- Needed: 1,000 a year, one for each foot-operated hydraulic pump of a lifting table.
- Job: close the open end of the pump chamber, and guide and seal the plunger that works through it.
- Datum: underside of the pump block; depths run into the block.
- Block: M28 x 1.5 thread to 16.5 mm deep, then a 26.5 mm bore to 19 mm. A recess at the mouth, 32 mm wide and 2 mm deep, holds a 27 x 2.5 O-ring.
- Plunger: 16.96 mm, chromed, 24.8 mm stroke. A 20 mm flange on its inner end must come to rest 18 mm deep.
- Room below the block: the drive roller comes within 6.5 mm of the underside, and two ears stand 37 mm apart, astride the plunger's axis.
- Pressure in the chamber: up to 225 bar, also around the thread as far as the O-ring.
- Outside: grinding dust and weld spatter.

Pressure acts on the ring between the 17 mm plunger and the 32 mm seal: 577 mm² x 22.5 MPa = 13 kN, pushing the barrel out. About 8 mm of full M28 thread holds it, at 13,000 / (π x 27 x 8 / 2) = 38 MPa in shear.

The barrel is turned from ductile iron, on which the chromed plunger can slide directly.

- The 35 mm collar covers the O-ring's recess. At 5 mm thick it stays 1.5 mm clear of the roller.
- An undercut behind the collar lets the threading tool run out, so that the collar seats flat.
- The last 6 mm is plain, 26 mm across, because the block's thread ends before the barrel does.
- The inner end lies 18 mm deep and is itself the stop for the plunger's flange.
- In the bore, a wiper seat at the outer end keeps dust from the O-ring groove behind it.
- The spanner holes are blind and sunk into the collar, so nothing stands toward the roller.

The part in build123d (millimetres):

```python
"""Barrel. z = 0 is the collar's outer face, 5 mm below the block's underside; z runs into the block."""

from build123d import *

SIDES = (-1, 1)
GROOVES = {1.5: (1.15, 2), 2.5: (2, 3.1), 3: (2.4, 4)}  # O-ring cord: depth and width of its groove
PLUNGER_D = 17
BARREL_M = 28
COLLAR_D = 35
COLLAR_T = 5
BARREL_L = 23
BARREL_NOSE = (26, 6)
SPANNER = (3, 29)
PLUNGER_RING_AT = 7
PLUNGER_WIPER = (PLUNGER_D, 23, 3)


def rod(d, z0, z1, mode=Mode.ADD, at=(0, 0), plane=Plane.XY):
    """A round from z0 to z1 along the plane's normal, in the part that is being built."""
    with Locations(plane), Locations((*at, (z0 + z1) / 2)):
        Cylinder(d / 2, abs(z1 - z0), mode=mode)


def bore(d, z0, z1, at=(0, 0), plane=Plane.XY):
    rod(d, z0, z1, Mode.SUBTRACT, at, plane)


def groove(inner, outer, z, width):
    add(make_ring(inner, outer, width).moved(Pos(0, 0, z)), mode=Mode.SUBTRACT)


def ring_groove(sealed_d, cord, z, inside=False):
    """An O-ring groove about z, against a bore or (inside) a rod of sealed_d."""
    depth, width = GROOVES[cord]
    groove(*((sealed_d - 1, sealed_d + 2 * depth) if inside else (sealed_d - 2 * depth, sealed_d + 1)), z - width / 2, width)


def rims(part, d, *heights):
    """The round edges of one diameter at these heights."""
    return [e for e in part.edges().filter_by(GeomType.CIRCLE)
            if abs(2 * e.radius - d) < 0.01 and any(abs(e.arc_center.Z - z) < 0.01 for z in heights)]


def make_ring(inner, outer, length):
    with BuildPart() as p:
        rod(outer, 0, length)
        bore(inner, 0, length)
    return p.part


with BuildPart() as p:
    rod(COLLAR_D, 0, COLLAR_T)
    rod(BARREL_M, COLLAR_T, BARREL_L - BARREL_NOSE[1])
    chamfer(rims(p, BARREL_M, BARREL_L - BARREL_NOSE[1]), 1)
    rod(BARREL_NOSE[0], COLLAR_T, BARREL_L)
    groove(BARREL_M - 2.2, BARREL_M + 1, COLLAR_T, 3)
    bore(PLUNGER_D, 0, BARREL_L)
    chamfer(rims(p, PLUNGER_D, BARREL_L), 0.5)
    bore(PLUNGER_WIPER[1], 0, PLUNGER_WIPER[2])
    ring_groove(PLUNGER_D, 2.5, PLUNGER_RING_AT, inside=True)
    for s in SIDES:
        bore(SPANNER[0], 0, SPANNER[0], (0, s * SPANNER[1] / 2))

result = p.part
```
